To notice slipping or missing solder wire, a feeder turns an encoder shaft by the wire itself. Design the wheel that the wire turns.

Datum: the wheel's axis, and the plane of the wire, y = 0; y points toward the mounting plate.
- Wire: 0.8 mm solder, centre line 9.9 mm from the axis, pressed on with 3 N by a roller that spans y = −4 to 3.
- Shaft: 6 mm, its end at y = −1, tapped M4 there.
- Bearing: its face is at y = 11.4. The inner ring is 7.3 mm across; the shield is sunk 0.2 mm out to 8.8 mm, and the standing outer ring begins there.

The wheel must turn with the shaft and inner ring, touch nothing that stands still, and run true, since run-out reads as false feed. It comes off from the front. Output: 60 a year.

The rim is 19 mm across, so one turn stands for about 60 mm of wire. It is 7 mm wide like the roller, with 1.2 mm radii at its edges. Its track is knurled after turning, for grip at only 3 N.

A 9 mm hub bridges the distance to the bearing but stops 0.5 mm short. Only a 7.6 mm boss goes on to y = 11.4; it bears on the inner ring and stays inside the sunk shield.

The 6 mm bore ends at y = −1.5, half a millimetre past the shaft. The M4 screw therefore pulls the wheel against the ring, not against the shaft's end. Its head bears on the 2.5 mm web that remains, through a 4.5 mm hole.

Brass C360 cuts cleanly. Rim and bore are turned in one chucking, which keeps them concentric.

The part in build123d (millimetres):

```python
"""Measuring wheel, drawn along z, which is the brief's y; z = 0 is the wire's plane.
Its rim is knurled, so that the wire turns it without slip; the knurl is not drawn."""

from build123d import *

CLEAR = {2: 2.4, 2.5: 2.9, 3: 3.4, 4: 4.5, 5: 5.5, 6: 6.6}
FACE_Y = 12
ROLLER_D = 19
ROLLER_R = 1.2
ROLLER_Y = (-4, 3)
BEARING_MF106, MF106_FLANGE, MF106_INNER = (6, 10, 3), (11.2, 0.6), 7.3
SHAFT_HEAD_D = 9
SHAFT_END_Y = -1
UP = (Align.CENTER, Align.CENTER, Align.MIN)


def rod(d, z0, z1, mode=Mode.ADD):
    with Locations((0, 0, min(z0, z1))):
        Cylinder(d / 2, abs(z1 - z0), align=UP, mode=mode)


def rims(part, *places):
    """The round edges about the z axis that have these diameters and heights."""
    circles = part.edges().filter_by(GeomType.CIRCLE)
    return [e for e in circles for d, z in places if abs(2 * e.radius - d) < 1e-3 and (e.arc_center - Vector(0, 0, z)).length < 1e-3]


(front, back), bore = ROLLER_Y, BEARING_MF106[0]
end = FACE_Y - MF106_FLANGE[1]
with BuildPart() as wheel:
    rod(ROLLER_D, front, back)
    rod(SHAFT_HEAD_D, back, end - 0.5)
    rod(MF106_INNER + 0.3, end - 0.5, end)
    rod(CLEAR[4], front, end, Mode.SUBTRACT)
    rod(bore, SHAFT_END_Y - 0.5, end, Mode.SUBTRACT)
    fillet(rims(wheel, (ROLLER_D, front), (ROLLER_D, back)), ROLLER_R)

result = wheel.part
```
